Lower front body panel of a rental coffee kiosk, left of its ordering column. x runs right from the cabinet's centre line, heights from the ground.

- Frame: flat front; side face at x = −765 mm; corner rounded 215 mm.
- Side post: M5 threads 295 mm behind the front, at 200, 550 and 900 mm. The side wall starts 309 mm behind the front.
- Column post: 40 mm wide at x = 65 mm. M5 bolts at 200, 420 and 860 mm clamp the column over this panel.
- From x = 85 mm rightward and from 158 mm up, the way into the column stays open.
- Below 158 mm the front is closed as far as the next panel, which starts at x = 235.5 mm.
- Glazing begins at 980 mm. At least 70 mm of ground clearance.
- The frame may be 2 mm out. Kicks, trolleys, wet mops.
- 100 a year.

This panel gets kicked and has to be replaceable, so it is plain 1.5 mm steel, laser-cut, rolled to the corner, folded at the top and powder-coated. No special press tool is needed.

It stands from 80 to 976 mm high and wraps the corner to 308 mm behind the front, 1 mm short of the side wall. Holes and outline are cut flat. The 215 mm bend is rolled first; then a press brake folds the top flange, with the panel's side hanging past the end of its beam.

Against kicks, the top edge has a flange, folded 30 mm inward along the flat front from x = −540 to 40 mm. The frame's waist rail begins at 978 mm and the glazing at 980 mm, so the sheet can't lap the rail, and nothing backs the edge over the 595 mm from the column post to the corner. A plain edge bends in there by 10 mm or more under a push of 50 N. With 30 mm of the sheet, the flange has a second moment of area of about 7800 mm⁴, and the same push in the middle bends it by 50 × 595³ / (48 × 205 000 × 7800) ≈ 0.14 mm. At 300 N it bends by 0.8 mm, and the stress is 300 × 595 / 4 / 357 ≈ 125 N/mm², while soft sheet steel yields from about 140. A harder kick can leave a dent.

The flange lies 2 mm below the rail, for the frame's error, and ends 5 mm short of the column post and 10 mm short of the corner's bend. A notch 2 mm wide and 4 mm deep relieves the fold at each end.

On the right, a notch follows the post's edge at x = 85 mm and is open at the top, so the way into the column is clear. Below it a 78 mm high tongue runs on to x = 234.5 mm and closes the foot of the cabinet, 1 mm from its neighbour.

The side fixings are slots of 10.6 × 6.6 mm, long from front to back, where the frame's 2 mm error shows. At the column post, 6.6 mm holes pass the column's own bolts, so that edge needs no screws of its own.

The side screws also earth the panel: the cabinet carries 220 V, and under plain screw heads the powder coat insulates the sheet from the frame. Each side screw therefore has a serrated contact washer, 16 mm across, that bites through the coat. It also covers the slot, which is longer than the 9.5 mm screw head.

CAD program (CadQuery, mm):

```python
"""Left skin."""

import cadquery as cq

CLEAR = {3: 3.4, 4: 4.5, 5: 5.5, 6: 6.6, 8: 9}  # clearance holes for metric screws
SIDE_X = 765
FRONT_Y = -720
CORNER = 215
TUBE = 40
BASE_Z = 115
WAIST_Z = 978
SKIN = 1.5
HEAVY = 3
POST_Y = -425
FLOOR_Z = BASE_Z + TUBE + HEAVY
SKIRT_Z = 80
WRAP_END = -412
FRAME_PLAY = 2
SKIN_SCREWS = (200, 550, 900)
COLUMN_X = 235
COLUMN_POSTS = (COLUMN_X - 170, COLUMN_X + 170)
COLUMN_BOLTS = (200, 420, 860)
EDGE_Z = WAIST_Z - FRAME_PLAY  # the top edge stays clear of the waist rail
FLANGE_X = (CORNER - SIDE_X + 10, COLUMN_POSTS[0] - TUBE / 2 - 5)  # between the corner's bend and the column post
FLANGE_DEEP = 30
RELIEF_W, RELIEF_DEEP = 2, 4  # notches at the ends of the fold


def front():
    """The plane (x, z) at the inner face of the front sheet, looking to the outside."""
    return cq.Workplane("XZ", origin=(0, FRONT_Y, 0))


def window(us, vs):
    """A rectangular cutter through the front sheet."""
    return front().moveTo(us[0], vs[0]).rect(us[1] - us[0], vs[1] - vs[0], centered=False).extrude(SKIN)


# The sheet runs along the front and round the left corner
skin = (
    cq.Workplane("XY", origin=(0, 0, SKIRT_Z))
    .moveTo(COLUMN_X - 0.5, FRONT_Y)
    .lineTo(CORNER - SIDE_X, FRONT_Y)
    .tangentArcPoint((-SIDE_X, FRONT_Y + CORNER), relative=False)
    .lineTo(-SIDE_X, WRAP_END)
    .lineTo(-SIDE_X - SKIN, WRAP_END)
    .lineTo(-SIDE_X - SKIN, FRONT_Y + CORNER)
    .tangentArcPoint((CORNER - SIDE_X, FRONT_Y - SKIN), relative=False)
    .lineTo(COLUMN_X - 0.5, FRONT_Y - SKIN)
    .close()
    .extrude(EDGE_Z - SKIRT_Z)
)

# Contact washers under the side screws cover the slots and earth the sheet
skin = skin.cut(
    cq.Workplane("YZ", origin=(-SIDE_X - SKIN, 0, 0))
    .pushPoints([(POST_Y, z) for z in SKIN_SCREWS])
    .slot2D(CLEAR[6] + 2 * FRAME_PLAY, CLEAR[6])
    .extrude(SKIN)
)

skin = skin.cut(window((COLUMN_POSTS[0] + TUBE / 2, COLUMN_X), (FLOOR_Z, WAIST_Z)))
skin = skin.cut(
    front()
    .pushPoints([(COLUMN_POSTS[0], z) for z in COLUMN_BOLTS])
    .circle(CLEAR[6] / 2)
    .extrude(SKIN)
)

# The flange stiffens the top edge against kicks
skin = skin.cut(window((FLANGE_X[0] - RELIEF_W, FLANGE_X[1] + RELIEF_W), (EDGE_Z - RELIEF_DEEP, EDGE_Z)))
flange_end = FRONT_Y - SKIN + FLANGE_DEEP
flange = (
    cq.Workplane("YZ", origin=(FLANGE_X[0], 0, 0))
    .moveTo(FRONT_Y, EDGE_Z - RELIEF_DEEP)
    .lineTo(FRONT_Y, EDGE_Z - 2 * SKIN)
    .tangentArcPoint((FRONT_Y + SKIN, EDGE_Z - SKIN), relative=False)
    .lineTo(flange_end, EDGE_Z - SKIN)
    .lineTo(flange_end, EDGE_Z)
    .lineTo(FRONT_Y + SKIN, EDGE_Z)
    .tangentArcPoint((FRONT_Y - SKIN, EDGE_Z - 2 * SKIN), relative=False)
    .lineTo(FRONT_Y - SKIN, EDGE_Z - RELIEF_DEEP)
    .close()
    .extrude(FLANGE_X[1] - FLANGE_X[0])
)

result = skin.union(flange)
```
